- Gives a 325 g floor toy grip on smooth floors, one on each wheel.
- Wheel: hard plastic, seat 14 mm across and 5 mm wide, between a flange of 7.7 mm radius and a bead 0.25 mm high.
- On the seat stand six keys, 0.5 mm high and 1.2 mm wide. They are the ends of three parallel bars 3.6 mm apart.
- Axle: 8.5 mm above the floor.
- Room: the sole's window clears a radius of 9.3 mm about the axle.
- Torque: up to 40 mN m, both directions.
- It must stay on when a child pulls at it, and go on without glue.
- 400,000 a year.

Grip and fitting without glue both ask for a soft, elastic ring, so it is moulded in TPE. That runs on the same kind of machine as hard plastics and needs no curing.

The inside is 13.7 mm across, 0.3 mm under the seat, so the ring sits under tension. Stretch alone could creep under torque, so six grooves take the wheel's keys. They leave 1 mm of tread above them.

Outside it measures 17 mm, and the stretch brings it to 17.2 mm. That lifts the axle by up to 0.1 mm, with the toy's weight on the tread, and leaves 0.7 mm to the window. The width of 5 mm fills the seat between flange and bead. Edges rounded to 0.8 mm let the toy turn about a standing wheel without catching.

CAD program (OpenSCAD, mm):

```openscad
// Tyre.

$fn = 96;

WHEEL_R = 8.5;
TYRE_T = 1.5;
TYRE_W = 5;
TYRE_STRETCH = 0.15;
// six keys on the rim lie in grooves of the tyre
TYRE_KEY_W = 1.2;
TYRE_KEY_H = 0.5;
TYRE_KEY_PITCH = 3.6;
TYRE_ROUND = 0.8;
eps = 0.01;

// Three bars across the rim, whose ends stand out of the tyre's seat;
// they lie along X, the way that the slides of the wheel's mould draw.
module tyre_keys(low, high) {
    translate([0, 0, low])
        linear_extrude(high - low)
            intersection() {
                for (k = [-1:1])
                    translate([0, k * TYRE_KEY_PITCH])
                        square([2 * WHEEL_R, TYRE_KEY_W], center = true);
                circle(WHEEL_R - TYRE_T + TYRE_KEY_H);
            }
}

inside = WHEEL_R - TYRE_T - TYRE_STRETCH;

// stretched on its rim and keyed to it
difference() {
    rotate_extrude()
        hull() {
            translate([inside, 0])
                square([WHEEL_R - TYRE_ROUND - inside, TYRE_W]);
            for (z = [TYRE_ROUND, TYRE_W - TYRE_ROUND])
                translate([WHEEL_R - TYRE_ROUND, z])
                    circle(TYRE_ROUND);
        }
    tyre_keys(-eps, TYRE_W + eps);
}
```
